When a robot's vertical shaft runs down too far, this part on its upper end must land on a buffer and stop it. From the shaft's 16 mm shoulder upward come a 2 mm relief and then 12 mm of M15 × 1 thread, where the shaft ends. Three lengthwise ball grooves, each 2.1 mm wide at the thread's crests, run through it. The buffer below is a urethane ring, 30 mm outside and 17 mm inside. A full-speed landing pushes up on the part with 5.6 kN. It must sit at the same height every time and must not work loose while the shaft spins and reverses. On its way down it enters a 35 mm hole in the cover. Make 1,000 a year.

A plain clamped ring would rely on friction against 5.6 kN, so this one is threaded. The load passes through 12 mm of M15 × 1, less the shaft's three grooves and a 1.2 mm slit in the nut: 5,600 / ((π × 15 − 3 × 2.1 − 1.2) × 12) = 12 MPa averaged over what is left of the thread's cylinder. That is little enough for 6061 aluminium, which keeps weight off a shaft that is lifted all day.

Screwed down onto the shoulder, the nut always stops at the same height. A 1.2 mm slit on one side and an M3 pinch screw across it then close the thread on the shaft and keep it from turning. The screw's head is sunk but for its outer edge, which stands up to 0.9 mm proud of the outside and still clears the cover's hole by 1.6 mm.

The outside is 30 mm, which covers the buffer but for a 0.5 mm edge chamfer and the slit (426 mm², 13 MPa) and leaves 2.5 mm all round in the cover's hole, except at the screw's head. Its 14 mm height ends flush with the shaft.

It is turned and tapped from bar; slit and cross hole are milled. The upper edge has a 1.5 mm chamfer.

The model, in OpenSCAD:

```openscad
// Stop nut. Screwed down onto the shoulder of the shaft's upper end, and locked by its pinch screw.

$fn = 96;

LEAD_IN = 0.5;
CLEAR = 3.4;                // clearance hole of the pinch screw

END_THREAD = 15;
STOP_D = 30;
STOP_H = 14;
STOP_SLIT = 1.2;
STOP_SCREW = 3;
STOP_SCREW_X = 11.5;
STOP_JAW = 4;               // from the counterbore's floor to the middle of the slit
STOP_NUT_EDGE = 1.5;        // its top chamfer

eps = 0.3;

r = STOP_D / 2;
bore = END_THREAD / 2;

module collar() {
    rotate_extrude()
        polygon([
            [bore, 0],
            [r - LEAD_IN, 0],
            [r, LEAD_IN],
            [r, STOP_H - STOP_NUT_EDGE],
            [r - STOP_NUT_EDGE, STOP_H],
            [bore, STOP_H]
        ]);
}

// A hole along +y, from y0 to y1.
module drill(d, y0, y1) {
    translate([STOP_SCREW_X, y0, STOP_H / 2])
        rotate([-90, 0, 0])
            cylinder(d = d, h = y1 - y0);
}

// Across a slit on the +x side: the clearance hole with its counterbore, and the thread beyond the slit.
module clamp_holes() {
    drill(2 * STOP_SCREW, -r - eps, -STOP_JAW);
    drill(CLEAR, -r, 0);
    drill(STOP_SCREW, -eps, r);
}

difference() {
    collar();
    clamp_holes();
    translate([0, -STOP_SLIT / 2, -eps])
        cube([r + eps, STOP_SLIT, STOP_H + 2 * eps]);
}
```
